This plate joins a robot's column to its turning drive. All positions are from the turning axis, x and y square to the column's main faces.

- Below: an octagonal ring, 540 mm across its four main faces, each 330 mm wide between sharp corners, with M16 threads at (±240, ±152) and (±152, ±240).
- Drive: hangs through the plate on a 370 mm pilot. Its 450 mm flange lies on top, held by twelve M16 screws on a 412 mm circle, the first at 15° from x; they reach 20 mm below the flange.
- End stop on top, centred on +y: M12 screws at 256 mm radius, 13.5° and 23.5° to each side, and 12 mm dowels at 18.5°.
- Some customers want a narrower swing, with a second stop on another side.

Loads are 4 kN m of tilt, and 70 kN along the stop's circle in an overrun. Sixty a year.

The drive's bearing needs a flat seat, and raw plate isn't flat. I laser-cut 20 mm S235 and grind 0.5 mm off each face, which leaves 19 mm. The pilot bore is milled to 370.15 mm with a 1 mm lead-in, so the heavy drive finds its place.

The outline is an octagon 552 mm across the main faces, 6 mm beyond the ring on every side.

The drive's twelve M16 holes are tapped, so no nuts are needed underneath. The stop's pattern of four M12 threads and two dowel holes is repeated on all four sides, so a second stop needs no new plate. In an overrun each of the two dowels, 18 mm deep in the plate, presses on it with 35,000 / (12 × 18) = 162 MPa, even if the screws' friction is ignored.

Four 9 mm holes between the drive's screws take the fixture; the drive's flange covers them.

The part in build123d (millimetres):

```python
"""Top plate."""

import math
from build123d import *

PLATE = 20
GRINDING = 0.5  # off each face
TOP_T = PLATE - 2 * GRINDING
PEDESTAL_W = 540
PEDESTAL_FACE = 330
PEDESTAL_BEND = 16
PEDESTAL_WALL = 8
TOP_BOLTS = [(a * x, b * y) for x, y in ((240, 152), (152, 240)) for a in (-1, 1) for b in (-1, 1)]
RING_PCD = 412
RING_BOLTS = 12
REDUCER_PILOT = 370
REDUCER_SEAT = REDUCER_PILOT + 0.15
STOP_R = 256
STOP_PLACES = 4
METRIC = {3: (0.5, 3.4, 5.5, 2.5, 6.5), 4: (0.7, 4.5, 7, 3, 8), 5: (0.8, 5.5, 8.5, 4, 9.5), 6: (1, 6.6, 10, 5, 11), 8: (1.25, 9, 13, 6, 14),
          10: (1.5, 11, 16, 8, 17.5), 12: (1.75, 13.5, 18, 10, 20), 16: (2, 17.5, 24, 14, 26), 20: (2.5, 22, 30, 17, 33)}
LOW, HIGH = (Align.CENTER, Align.CENTER, Align.MIN), (Align.CENTER, Align.CENTER, Align.MAX)
CUT = Mode.SUBTRACT


def polar(r, angle):
    return r * math.cos(math.radians(angle)), r * math.sin(math.radians(angle))


def circle(pcd, count, start=0):
    return [polar(pcd / 2, start + 360 * k / count) for k in range(count)]


def both_sides(half):
    return half + [(x, -y) for x, y in reversed(half)]


def level(z):
    return Pos(0, 0, z)


def outline(points, radius=0):
    with BuildSketch(mode=Mode.PRIVATE) as sketch:
        turning = sum(a[0] * b[1] - a[1] * b[0] for a, b in zip(points, points[1:] + points[:1]))
        Polygon(*(points if turning > 0 else points[::-1]), align=None)
        if radius:
            fillet(sketch.vertices(), radius)
    return sketch.sketch


def disc(d, z0, z1, at=(0, 0), mode=Mode.ADD):
    with Locations((*at, min(z0, z1))):
        Cylinder(d / 2, abs(z1 - z0), align=LOW, mode=mode)


def drill(at, points, d, depth):
    with Locations(*[at * Pos(*p) for p in points]):
        Cylinder(d / 2, depth, align=HIGH, mode=CUT)


def clear(at, points, m, depth):
    drill(at, points, METRIC[m][1], depth)


def seat(d, z0, z1, at=(0, 0), lead=1):
    """A fitted bore with a lead-in at its top."""
    disc(d, z0, z1, at, CUT)
    with Locations((*at, z1)):
        Cone(d / 2, d / 2 + lead, lead, align=HIGH, mode=CUT)


def setback(angle, outer_radius):
    return outer_radius * math.tan(math.radians(angle / 2))


def octagon(grow):
    a, b = PEDESTAL_W / 2 + grow, PEDESTAL_FACE / 2 + setback(45, grow)
    return outline(both_sides([(a, b), (b, a), (-b, a), (-a, b)]), PEDESTAL_BEND + PEDESTAL_WALL + grow)


STOP_BOLTS, STOP_DOWELS = ([polar(STOP_R, 90 + side * a) for side in (-1, 1) for a in angles] for angles in ((13.5, 23.5), (18.5,)))
TOP_RIM = 6
TOP_TOOLING = circle(RING_PCD, 4)

top = level(TOP_T)
with BuildPart() as part:
    extrude(octagon(TOP_RIM), TOP_T)
    seat(REDUCER_SEAT, 0, TOP_T)
    clear(top, TOP_BOLTS, 16, TOP_T)
    drill(top, circle(RING_PCD, RING_BOLTS, 15), 16, TOP_T)
    for k in range(STOP_PLACES):  # a second stop, reamed through the holes of another side, narrows the swing
        drill(top * Rot(0, 0, 360 * k / STOP_PLACES), STOP_BOLTS + STOP_DOWELS, 12, TOP_T)
    clear(top, TOP_TOOLING, 8, TOP_T)

result = part.part
```
